Two pedestal heads with axes 600 mm apart need a beam between them that ties them together, supports panel edges and survives a careless step: 1,960 N at mid-span. Each head offers an arm 19 mm wide, reaching 45 mm from its axis, with an M6 thread at 39 mm. The arm's trough is 1.5 mm deep with a 13 mm floor and 25 degree sides. Slots beside the arm, 9.5 to 14.5 mm from its centreline, start 32.5 mm from the axis at their narrowest useful point. Panels lie 3 mm above the head's top. Between the heads their edges rest on a hard PVC strip, which is glued along the beam's groove and stands 1 mm above the beam's top. The screw heads, 10 mm across and 1.5 mm high, must stay below the panels. A spanner works 18.5 mm below the head's top. The beam is used indoors, 800,000 a year.

One constant section suits roll forming, so I use 2 mm galvanised S355 strip, bent to a box 28 mm wide and 18 mm deep with a 1 mm open seam underneath. It hangs 16 mm below the head's top; a deeper box would soon block the spanner.

A groove 1.5 mm deep runs along the top. At the ends it nests in the arm's trough, and it sinks the screw heads to 1 mm below the panels.

The beam is 534 mm long, so it ends 33 mm from each axis with its side walls in the slots. The box's floor is cut away 20 mm wide up to 46 mm from the axis, so that the end drops over the arm. The screw holes are 6.6 mm.

The step gives 1,960 x 510 / 4 = 250 N m. With a section modulus of about 723 mm³ that is 346 MPa of 355: it holds, with no reserve.

The part in OpenSCAD (millimetres):

```openscad
// Stringer. X runs along it from mid-span; Z = 0 is the top of its ridges, 2 mm above the heads' top.

$fn = 96;
eps = 0.01;

GRID = 600;
ARM_R = 45;
SCREW_R = 39;
STRINGER_W = 28;
STRINGER_H = 18;
// a box with an open seam underneath
STRINGER_T = 2;
STRINGER_BEND = 2;
SEAM_W = 1;
// sinks the screw heads, and lies in the arms' troughs
GROOVE_H = 1.5;
GROOVE_SLOPE = 25;
STRINGER_END = 33;
FLOOR_END = ARM_R + 1; // the box's floor ends short of the arm
STRINGER_L = GRID - 2 * STRINGER_END;
STRINGER_R = STRINGER_BEND + STRINGER_T;
RIDGE_SPAN = STRINGER_W - 2 * STRINGER_R;
RISE = tan(GROOVE_SLOPE);
EASE = tan(GROOVE_SLOPE / 2);
// half widths, where the slopes meet the ridges' level and the floor
GROOVE_TOP = RIDGE_SPAN / 2 - STRINGER_R * EASE;
GROOVE_FOOT = GROOVE_TOP - GROOVE_H / RISE;
SCREW_SPAN = GRID - 2 * SCREW_R;
SCREW_HOLE = 6.6;

side = STRINGER_W / 2;
half = [
    [side, -STRINGER_H],
    [side, (side - GROOVE_TOP) * RISE],
    [GROOVE_FOOT, -GROOVE_H]
];

module profile() {
    // round the outer corners, then the groove's feet
    offset(r = STRINGER_R) offset(delta = -STRINGER_R)
        offset(r = -STRINGER_BEND) offset(delta = STRINGER_BEND)
            polygon(concat(half, [for (i = [2:-1:0]) [-half[i][0], half[i][1]]]));
}

module stringer() {
    rotate([90, 0, 90])
        linear_extrude(STRINGER_L, center = true)
            difference() {
                profile();
                offset(r = -STRINGER_T) profile();
            }
}

module seam() {
    translate([0, 0, -STRINGER_H])
        cube([STRINGER_L + 2 * eps, SEAM_W, STRINGER_H], center = true);
}

// the ends drop over the heads' arms
module ends() {
    for (x = [-GRID / 2, GRID / 2])
        translate([x, 0, -STRINGER_H])
            cube([2 * FLOOR_END, RIDGE_SPAN, STRINGER_H], center = true);
}

module screws() {
    for (x = [-SCREW_SPAN / 2, SCREW_SPAN / 2])
        translate([x, 0, -STRINGER_H])
            cylinder(h = STRINGER_H, d = SCREW_HOLE);
}

difference() {
    stringer();
    seam();
    ends();
    screws();
}
```
